Under the beam of a robot's gripper hang two gripping stations, each on a flat plate. These parts hold the plates off the beam.

- Gap between beam and plate: 12 mm.
- The beam is an 80 mm wide aluminium slot profile, its edges rounded to 4 mm. Its two lower slots, 8.2 mm wide, lie 20 mm either side of the middle.
- Two M8 screws pass through plate and spacer into nuts in those slots, at up to 22 kN each.
- The pairs of screws lie 95 mm from the station's middle, and the plate ends at 115 mm.
- The station swings with the robot at up to 2 g and must not rock across the beam.
- Two per station, four per gripper, 8,000 a year.

The gap sets the thickness, so I cut the piece from 12 mm 6061-T6 plate by laser and use the plate's own faces. Tumbling takes off the burr that would hold the joint open.

It is 80 mm long, the beam's full width, which gives the plate the widest stance against rocking. At 30 mm wide it reaches 110 mm from the station's middle and stays 5 mm inside the plate's end.

With the slots, the rounded edges and what the holes take beside the slots taken off, about 1,640 mm² touches the beam. Both screws together press it with 44,000 / 1,640 = 27 MPa, which is light for aluminium.

The two holes are 11 mm. The spacer positions nothing, so it can sit loosely round the M8 screws while the plate's own holes locate the station.

The part in CadQuery (millimetres):

```python
"""Station spacer."""

import cadquery as cq

CLEAR = {3: 3.4, 4: 4.5, 5: 5.5, 6: 6.6, 8: 9, 10: 11, 12: 13.5, 16: 17.5}
BEAM_W = 80
SLOT_PITCH = 40
SPACER = (30, BEAM_W, 12)
SLOT_SCREWS = [(0, -SLOT_PITCH / 2), (0, SLOT_PITCH / 2)]


def lid(w, h, r, thickness, screws, size):
    """A flat lid with its screw holes."""
    return (
        cq.Workplane("XY")
        .box(w, h, thickness, centered=(True, True, False))
        .edges("|Z")
        .fillet(r)
        .faces(">Z")
        .workplane(origin=(0, 0, thickness))
        .pushPoints(screws)
        .hole(CLEAR[size])
    )


spacer = lid(*SPACER[:2], 3, SPACER[2], SLOT_SCREWS, 10)

result = spacer
```
